In each thruster of an underwater scooter, three 2.3 mm motor leads run outward through a hollow strut, from the motor pod to beyond the duct wall. They are laid in from the front, stacked in a slot 2.3 mm wide, and this part has to close the slot, complete the strut's front edge and take any pull on the leads.

Take r from the thruster's axis and z forward, with the strut's centre at z -10. The strut is an ellipse 12 mm wide and 15.6 mm along the flow, cut off flat at z -5. Between pod and duct it is cored out, about 5.5 mm wide at the flat, so the 2.3 mm slot is only in their walls. The leads' stack ends at z -6.55. The pod's wall runs from r 26.2 to 29 and ends at z -2, 1 mm short of the turning motor dome; the duct's runs from about r 44 to 47.3. A second duct half closes down on the first at z 13 and can press on whatever stands in the slot. Water passes at about 4 m/s, often salt. Yearly need: 20,000.

The second duct half already presses down at z 13, so I let it do the clamping and use no screw. The part is moulded in PP-GF30, which hardly takes up water.

Its body is the missing nose of the ellipse, 2.8 mm high on the strut's flat. Under it a blade 2.24 mm thick drops into the slot and stops 0.1 mm above the leads, so along the strut they are covered but not squeezed.

Only at the duct wall does a heel reach lower, 0.6 mm into the stack. A stem rises from the heel to z 13, where the closing duct half bears on it, so the force goes straight down onto the leads and does not bend the nose. A pull from outside ends at this pinch. Polypropylene creeps, so the grip after a few seasons needs a test.

The part in CadQuery (millimetres):

```python
"""Lead clamp. The thick strut's nose. Its blade shuts the slots in pod and duct, and the second duct half's rim presses its heel onto the leads, which takes any pull on them."""

from math import radians, tan
import cadquery as cq

WALL = 2.8
LUG_Z = 13
DUCT_R = 47.5
DUCT_MOUTH_Z = 94  # front end of the second duct half
STRUT_Z = -10  # the motor leads leave at this level
STRUT_HALF = (6, 7.8)  # the thick strut's section, across and along the flow
LEAD_D = 2.3
LEAD_FLOOR_Z, LEAD_PINCH, CLAMP_SEAT_Z = STRUT_Z - 1.5 * LEAD_D, 0.6, -5  # the three leads lie on each other in a slot, under their clamp
BORE_R = 43.8
LEDGE_Z = DUCT_MOUTH_Z - 2.4
SLIM_DRAFT = 0.55
JOINT_R = BORE_R + (LEDGE_Z - LUG_Z) * tan(radians(SLIM_DRAFT))  # the bore, where the two duct halves meet
POD_R = 29
POD_RIM_Z = -2


def slope(degrees):
    return tan(radians(degrees))


def thick_strut(start, end):
    """The strut that carries the leads, divided where its nose, the lead clamp, sits on it."""
    across, along = STRUT_HALF
    strut = (
        cq.Workplane("YZ", origin=(start, 0, STRUT_Z))
        .ellipse(along, across, rotation_angle=-90)
        .extrude(end - start)
    )
    nose = cq.Workplane("XY", origin=(0, 0, CLAMP_SEAT_Z)).box(200, 200, 50, centered=(True, True, False))
    return strut.intersect(nose)


half, inner, outer, leads = LEAD_D / 2 - 0.03, POD_R - WALL + 0.1, DUCT_R - 0.25, LEAD_FLOOR_Z + 3 * LEAD_D

# blade, with the heel in the duct's wall
blade = (
    cq.Workplane("XZ")
    .polyline([
        (inner, POD_RIM_Z - 0.8),
        (inner, leads + 0.1),
        (BORE_R - 0.8, leads + 0.1),
        (BORE_R + 0.2, leads - LEAD_PINCH),
        (outer - 0.8, leads - LEAD_PINCH),
        (outer, leads + 0.1),
        (outer, CLAMP_SEAT_Z),
        (JOINT_R, CLAMP_SEAT_Z),
        (JOINT_R, POD_RIM_Z - 0.8),
    ])
    .close()
    .extrude(half, both=True)
)

lean = (LUG_Z - CLAMP_SEAT_Z) * slope(SLIM_DRAFT)
root = JOINT_R - 0.2 - lean
pad = (
    cq.Workplane("XY", origin=((root + outer) / 2, 0, CLAMP_SEAT_Z))
    .rect(outer - root, 2 * half)
    .extrude(LUG_Z - CLAMP_SEAT_Z, taper=SLIM_DRAFT)
)

clamp = thick_strut(POD_R, BORE_R - 0.1).union(blade).union(pad)

result = clamp
```
